A pool robot's rear wheels, front brush and drive pinion turn in plain bearings that run in sandy, chlorinated water without grease. The plastic journals taper with their draft and measure between 17.2 and 17.85 mm. The seats are bores in glass-filled plastic, 23 mm at the mouth and narrowing inward by 0.55 degrees a side, 3 mm deep at the shallowest and at least 6.5 mm elsewhere, each with a keyway 2.3 mm wide that reaches 12.6 mm from the axis. A turning shoulder passes 2 to 2.5 mm in front of the seat's face. The worst place is beside the drive pinion: 140 rpm, 130 N in normal running and 260 N when the drive jams. One robot takes seven, so 420,000 are needed a year.

Acetal slides well on wet glass-filled plastic and hardly swells, so it can be moulded to size and pushed in without reaming. The bore is moulded at 18.1 mm, because the press fit of 0.08 mm closes it by about as much, to 18.02 mm. That leaves 0.17 to 0.8 mm of play, so that fine sand can wash through. A bore of 18 mm would close to 17.92 mm and leave only 0.07 mm at the tightest journal, too little for fine sand.

The bush is 8 mm long. A jammed drive puts 260 N / (18 x 7) = 2 MPa on the bore between its bevels, and normal running half of that. The outside starts at 23.08 mm under the flange and tapers inward, so it enters easily and grips at the end of the push.

A flange 1.5 mm thick takes the side thrust and leaves 0.5 to 1 mm to the turning shoulder, which in turn keeps the bush in. A key 2 mm wide stops it from turning, so the press fit needn't carry the friction. The mould parts under the flange, and two pins meet in the bore.

The part in CadQuery (millimetres):

```python
"""Bush."""

import math
import cadquery as cq

DRAFT = 0.7
FIT_DRAFT = 0.55
JOURNAL_D, BUSH_D, BUSH_L, BUSH_FLANGE, BUSH_BRIM, BUSH_KEY = 18, 23, 8, 1.5, 1.8, 2


def lean(z0, z1, draft=DRAFT):
    return abs(z1 - z0) * math.tan(math.radians(draft))


journal = JOURNAL_D
seat = BUSH_D

bore, skin = journal / 2 + 0.05, seat / 2 + 0.04     # the press fit closes the bore by about 0.08
bush = (
    cq.Workplane("XZ")
    .polyline([
        (bore + 0.5, -BUSH_FLANGE),
        (seat / 2 + BUSH_BRIM, -BUSH_FLANGE),
        (seat / 2 + BUSH_BRIM, 0),
        (skin, 0),
        (skin - lean(0, 6, FIT_DRAFT), BUSH_L - BUSH_FLANGE - 0.6),
        (skin - 0.6, BUSH_L - BUSH_FLANGE),
        (bore + 0.5, BUSH_L - BUSH_FLANGE),
        (bore, BUSH_L - BUSH_FLANGE - 0.5),
        (bore, 0.5 - BUSH_FLANGE),
    ])
    .close()
    .revolve(360, (0, 0, 0), (0, 1, 0))
)

# a key keeps it from turning in its seat, and the turning parts keep it in
key = (
    cq.Workplane("XY", origin=(skin - 0.1, 0, 0))
    .rect(1.8, BUSH_KEY)
    .extrude(5, taper=DRAFT)
)

result = bush.union(key)
```
